The underside of a small quadcopter's fuselage, 50,000 a year. All sizes in mm: x from the centreline, y rearward from mid-length, z from the floor.

- It closes the battery bay from below. The pack is 27.5 wide with its underside at z 15.8, and slides out over the tail at y 54.5.
- The pack's latch has a barb, 6 wide, from y 47 to 50, that reaches down to z 14.9. The belly has to catch it.
- The frame offers six bosses with faces at z 22.4: (±6, −38.7), (±17, 0) and (±17, 42).
- Four arm roots cross its rim between about y 14 and 35, ahead and behind. A landing knock of 60 N on a foot, 89 outboard, tries to press their inner ends down.
- A driver must reach screws above it at (±12.3, −38.5) and (±10, 41).
- A WiFi board at y −28 and the battery need air.

The belly is a shallow tray, injection moulded in ABS with 1.1 mm walls and a floor at z 14.6. Six screws from below hold it to the frame's bosses, with their heads in recesses.

Two upright guides at x ±14 give the pack 0.25 mm of play a side, and the rear edge is chamfered to lead it in. The latch needs only a window, 6.8 by 3.7 mm: the floor's upper face is at z 15.7, so the barb catches by 0.8 mm.

Saddles cut into the rim fit the arms' undersides. Two ribs under each root, 1.4 mm thick, carry the inner end when a foot is knocked upward, which helps the root's screws.

Four round holes let a driver through to the canopy's screws with the belly on, the rear pair once the battery is out. Six slots a side air the battery, and four more the WiFi board.

The part in FreeCAD (millimetres):

```python
"""Belly. Closes the battery bay from beneath"""

import math
import FreeCAD as App
import Part
from FreeCAD import Vector

WALL = 1.1
DRAFT = 0.6
SLOPE = math.tan(math.radians(DRAFT))
CLEAR = 1.9
COUNTERBORE = 3.7
TOWER = 5.6
ROTOR_PITCH = 142.5
ARM_ANGLE, ARM_DROOP = 42, 2  # to the cross axis; each rotor leans outward by the droop
ARM_Z = 28.3  # height of the arm's widest line at the rotor axis
CORNERS = [(1, -1), (-1, -1), (-1, 1), (1, 1)]  # signs of x and y at each arm; the nose points to -y
PLAN = [(0, -58), (5.5, -57.2), (10.7, -54.6), (14.2, -49.8), (17.2, -43), (19.6, -30), (20.6, -16), (20.9, 0), (20.8, 18), (20.4, 34), (19.4, 48.5)]
TAIL_Y, TAIL_R = 54.5, 4
TAIL_ARC = (PLAN[-1][0] ** 2 / (TAIL_Y - PLAN[-1][1]) + TAIL_Y - PLAN[-1][1]) / 2
NOSE_Y = -43
BELLY_Z = 14.6
CHIN = [(-61, 11.6, 25.5, 3.0, 21.2, 5, 10), (NOSE_Y, 12.2, 23.5, 3.2, 20.2, 5, 10)]  # y, shoulder x z, floor x z, their radii
KEEL = [CHIN[1], (-16.5, 20.6, 21.8, 15.4, BELLY_Z, 1, 2.1), *[(y, 20.6, 24.2, 15.4, BELLY_Z, 1, 2.1) for y in (8, 58)]]
CANOPY_SCREWS = [(12.3, -38.5, 29.4), (10, 41, 36.6)]  # x, y, seat of the head
BELLY_SCREWS, BELLY_SEAT = [(6, -38.7), (17, 0), (17, 42)], 21.3
BELLY_INSET, BELLY_TOP, GUIDE_TOP = 1.5, 27, 21.5
CRADLE_YS = (19.5, 25.5)  # ribs under each arm's root, fore and aft
VENT_YS, VENT = range(-6, 36, 7), (6.5, 8, 1.6, 30)  # x, length, width, slant
WIFI_VENTS, WIFI_VENT = (4, 3.2), (12, 1.6)  # count and pitch; length and width
WIFI_Y = -28
PACK_FRONT = -12.9
PACK_HALF = 13.75
PACK_PLAY = 0.25
PACK_CHAMFER = 0.7
BARB_Y = (47, 50)
BARB_HALF = 3
BARB_PLAY = 0.4
ARM_ROWS = [(-86, 8.9, 4.4, 7.4), (-6, 5.9, 4.4, 4.5)]  # x, half width, height over and under the seam
ARM_R, ARM_LEAN = 3.2, 9  # corner radius; lean of the flanks


def rounded(points, radii):
    """A closed wire along a polygon, each corner rounded to its own radius."""
    corners = []
    for k, (p, r) in enumerate(zip(points, radii)):
        if not r:
            corners.append((p,))
            continue
        back = (points[k - 1] - p).normalize()
        onward = (points[(k + 1) % len(points)] - p).normalize()
        half = back.getAngle(onward) / 2
        centre = p + (back + onward).normalize() * (r / math.sin(half))
        reach = r / math.tan(half)
        corners.append((p + back * reach, centre + (p - centre).normalize() * r, p + onward * reach))
    edges = []
    for k, corner in enumerate(corners):
        if len(corner) == 3:
            edges.append(Part.Arc(*corner).toShape())
        edges.append(Part.LineSegment(corner[-1], corners[(k + 1) % len(corners)][0]).toShape())
    return Part.Wire(edges)


def pin(d, z0, z1, at=(0, 0), draft=DRAFT):
    """A round pin or hole, d across at z0, that narrows by its draft toward z1."""
    base = Vector(at[0], at[1], z0)
    if not draft:
        return Part.makeCylinder(d / 2, z1 - z0, base)
    return Part.makeCone(d / 2, d / 2 - (z1 - z0) * math.tan(math.radians(draft)), z1 - z0, base)


def rib(xs, ys, z0, z1, draft=DRAFT, r=0):
    """A block, xs by ys at z0, that narrows by its draft toward z1."""
    (x0, x1), (y0, y1) = sorted(xs), sorted(ys)
    if not draft:
        return Part.makeBox(x1 - x0, y1 - y0, z1 - z0, Vector(x0, y0, z0))
    wires = []
    for z, d in ((z0, 0), (z1, abs(z1 - z0) * math.tan(math.radians(draft)))):
        points = [Vector(x0 + d, y0 + d, z), Vector(x1 - d, y0 + d, z), Vector(x1 - d, y1 - d, z), Vector(x0 + d, y1 - d, z)]
        wires.append(rounded(points, [r - d if r else 0] * 4))
    return Part.makeLoft(wires, True, True)


def slot(length, width, height, at, angle):
    """An upright block with round ends, turned by an angle."""
    a, r = (length - width) / 2, width / 2
    outline = Part.Wire([
        Part.LineSegment(Vector(-a, -r, 0), Vector(a, -r, 0)).toShape(),
        Part.Arc(Vector(a, -r, 0), Vector(a + r, 0, 0), Vector(a, r, 0)).toShape(),
        Part.LineSegment(Vector(a, r, 0), Vector(-a, r, 0)).toShape(),
        Part.Arc(Vector(-a, r, 0), Vector(-a - r, 0, 0), Vector(-a, -r, 0)).toShape(),
    ])
    block = Part.Face(outline).extrude(Vector(0, 0, height))
    return block.transformed(App.Placement(at, App.Rotation(Vector(0, 0, 1), angle)).toMatrix())


def paired(places):
    """Each place, and its image across the middle."""
    return [(side * x, *rest) for x, *rest in places for side in (1, -1)]


def flipped(p):
    return Vector(-p.x, p.y, p.z)


def plan(z, inset):
    """The fuselage's outline at one height."""
    half = []
    for k, (x, y) in enumerate(PLAN):
        before, after = PLAN[k - 1] if k else (-PLAN[1][0], PLAN[1][1]), PLAN[min(k + 1, len(PLAN) - 1)]
        inward = Vector(before[1] - after[1], after[0] - before[0], 0).normalize()
        half.append(Vector(x + inward.x * inset, y + inward.y * inset - inset * (k == len(PLAN) - 1), z))
    curve = Part.BSplineCurve()
    curve.interpolate([flipped(p) for p in half[:0:-1]] + half)
    side = curve.toShape()

    # the tail's arc, and the round corner that touches both it and the side
    tail = Vector(0, TAIL_Y - inset, z)
    rise = tail.y - half[-1].y
    tail_r = (half[-1].x ** 2 / rise + rise) / 2
    centre = tail - Vector(0, tail_r, 0)
    r = TAIL_R - inset

    def corner_centre(t):
        along = side.tangentAt(t)
        return side.valueAt(t) + Vector(-along.y, along.x, 0) * r

    low, high = curve.parameter(half[-2]), curve.LastParameter
    for _ in range(60):
        t = (low + high) / 2
        if (corner_centre(t) - centre).Length < tail_r - r:
            low = t
        else:
            high = t
    corner = corner_centre(t)
    start = side.valueAt(t)
    end = centre + (corner - centre).normalize() * tail_r
    middle = corner + (start + end - corner * 2).normalize() * r
    return Part.Wire([
        curve.toShape(curve.FirstParameter + curve.LastParameter - t, t),
        Part.Arc(start, middle, end).toShape(),
        Part.Arc(end, tail, flipped(end)).toShape(),
        Part.Arc(flipped(end), flipped(middle), flipped(start)).toShape(),
    ])


def prism(inset, at, lean, span=(10, 52)):
    """The outline drawn upright: so far inset at the height at, and leaning outward by lean degrees."""
    return Part.makeLoft([plan(z, inset - (z - at) * math.tan(math.radians(lean))) for z in span], True, True)


def keel(rows, inset=0.0):
    """All that lies above the underside of the fuselage."""
    wires = []
    for y, shoulder_x, shoulder_z, floor_x, floor_z, shoulder_r, floor_r in rows:
        shift = inset * math.tan(math.atan2(shoulder_z - floor_z, shoulder_x - floor_x) / 2)
        side = [(floor_x - shift, floor_z + inset), (shoulder_x - shift, shoulder_z + inset), (26, shoulder_z + inset), (26, 45)]
        points = [Vector(-x, y, z) for x, z in side[::-1]] + [Vector(x, y, z) for x, z in side]
        radii = [floor_r - inset, shoulder_r + inset, 0, 0]
        wires.append(rounded(points, radii[::-1] + radii))
    return Part.makeLoft(wires, True, True)


def arm_place(k):
    sx, sy = CORNERS[k]
    heading = math.degrees(math.atan2(sy * math.sin(math.radians(ARM_ANGLE)), sx * math.cos(math.radians(ARM_ANGLE))))
    turn = App.Rotation(Vector(0, 0, 1), heading) * App.Rotation(Vector(0, 1, 0), ARM_DROOP)
    return App.Placement(Vector(sx * ROTOR_PITCH / 2, sy * ROTOR_PITCH / 2, ARM_Z), turn)


def beam(inset, past):
    """The arm below its seam, so far inside its skin, and reaching so far past the seam."""
    wires = []
    for x, half, _, low in ARM_ROWS:
        depth, lean = low - inset, math.tan(math.radians(ARM_LEAN))
        flank = [(half - inset + SLOPE * past, past), (half - inset, 0), (half - inset - depth * lean, -depth)]
        points = [Vector(x, -y, z) for y, z in flank] + [Vector(x, y, z) for y, z in flank[::-1]]
        wires.append(rounded(points, [0, 0, ARM_R - inset, ARM_R - inset, 0, 0]))
    return Part.makeLoft(wires, True, True)


def bay_lead_in(inset, z, rise):
    """Chamfers the roof or the floor of the battery bay along the tail."""
    edge, bay = TAIL_ARC - inset, PACK_HALF + PACK_PLAY
    points = [(edge - 1.4, z), (edge + 1.4, z + 2 * rise), (edge + 1.4, z - rise), (edge - 1.4, z - rise)]
    section = Part.Face(Part.makePolygon([Vector(px, 0, pz) for px, pz in points + points[:1]]))
    funnel = section.revolve(Vector(0, 0, 0), Vector(0, 0, 1), 360)
    return funnel.translated(Vector(0, TAIL_Y - TAIL_ARC, 0)).common(rib((-bay, bay), (44, 60), 10, 30, 0))


def saddle(k):
    place = arm_place(k) * App.Placement(Vector(0, 0, 0.1), App.Rotation())
    return beam(-0.1, 6).transformed(place.toMatrix())


def belly_notch(x, y):
    """Room in the belly's rim for a boss of the frame."""
    return rib((x - math.copysign(2.1, x), 1.5 * x), (y - 2.1, y + 2.1), 30, BELLY_SEAT + WALL)


def belly_pocket(x, y):
    """The recess for a screw's head; at the sides it is open outward."""
    r = COUNTERBORE / 2 + 0.1
    if abs(x) < PACK_HALF:
        return pin(2 * r, 12, BELLY_SEAT, (x, y))
    return rib((x - math.copysign(r, x), 1.5 * x), (y - r, y + r), 12, BELLY_SEAT, r=r - 0.1)


def bay_mouth():
    bay = PACK_HALF + PACK_PLAY
    return rib((-bay - 0.15, bay + 0.15), (44, 60), 30, BELLY_Z + WALL)


def belly_body(inset=0.0):
    body = prism(BELLY_INSET + inset, BELLY_TOP, DRAFT).common(keel([(NOSE_Y - 0.5, *KEEL[0][1:]), *KEEL[1:]], inset))
    return body.removeSplitter()


def belly_extent():
    points = [(NOSE_Y + 0.2, 12), (60, 12), (60, BELLY_TOP), (NOSE_Y + 0.05, BELLY_TOP)]
    return Part.Face(Part.makePolygon([Vector(-30, y, z) for y, z in points + points[:1]])).extrude(Vector(60, 0, 0))


bay, inside = PACK_HALF + PACK_PLAY, belly_body(WALL / 2)
belly = belly_body().common(belly_extent()).cut(belly_body(WALL))
for side in (1, -1):  # battery guides
    belly = belly.fuse(rib((side * bay, side * (bay + 1.3)), (PACK_FRONT - 2, 46), BELLY_Z, GUIDE_TOP).common(inside))
for x, y in paired(BELLY_SCREWS):
    r = TOWER / 2 + 0.05
    if abs(x) < bay:
        pad = pin(2 * r + 0.1, 15, BELLY_SEAT + WALL, (x, y))
    else:
        pad = rib((math.copysign(bay + 0.2, x), 1.5 * x), (y - r - 0.4, y + r + 0.4), 15, BELLY_SEAT + WALL)
    belly = belly.fuse(pad.common(inside)).removeSplitter()
    belly = belly.cut(belly_pocket(x, y))
    belly = belly.cut(pin(CLEAR, BELLY_SEAT, BELLY_SEAT + WALL, (x, y), 0))
    if abs(x) > bay:
        belly = belly.cut(belly_notch(x, y))
        belly = belly.cut(rib((x, 1.5 * x), (y - CLEAR / 2, y + CLEAR / 2), BELLY_SEAT, BELLY_SEAT + WALL, 0))
for k, (sx, sy) in enumerate(CORNERS):
    for y in CRADLE_YS:
        cradle = rib((sx * (bay + 0.6), sx * 22), (sy * y - 0.7, sy * y + 0.7), BELLY_Z, BELLY_TOP - 2)
        belly = belly.fuse(cradle.common(inside))
    belly = belly.cut(saddle(k))
for x, y, _ in paired(CANOPY_SCREWS):  # a driver reaches the canopy's screws with the belly on
    belly = belly.cut(pin(COUNTERBORE + 0.2, 12, BELLY_TOP, (x, y)))
belly = belly.cut(bay_mouth())
belly = belly.cut(bay_lead_in(BELLY_INSET, BELLY_Z + WALL, -PACK_CHAMFER))

x, length, width, slant = VENT
openings = [slot(length, width, WALL + 1.5, Vector(side * x, y, BELLY_Z - 1), side * slant) for side in (1, -1) for y in VENT_YS]
window = BARB_HALF + BARB_PLAY  # the latch's window
openings.append(rib((-window, window), (BARB_Y[0] - 0.3, BARB_Y[1] + BARB_PLAY), BELLY_Z - 1, BELLY_Z + WALL + 0.5, 0))
count, pitch = WIFI_VENTS
for k in range(count):  # air for the WiFi board
    openings.append(slot(*WIFI_VENT, 8, Vector((k - (count - 1) / 2) * pitch, WIFI_Y + 1, BELLY_Z - 1), 90))
belly = belly.cut(openings)

result = belly.removeSplitter()
Part.show(result)
```
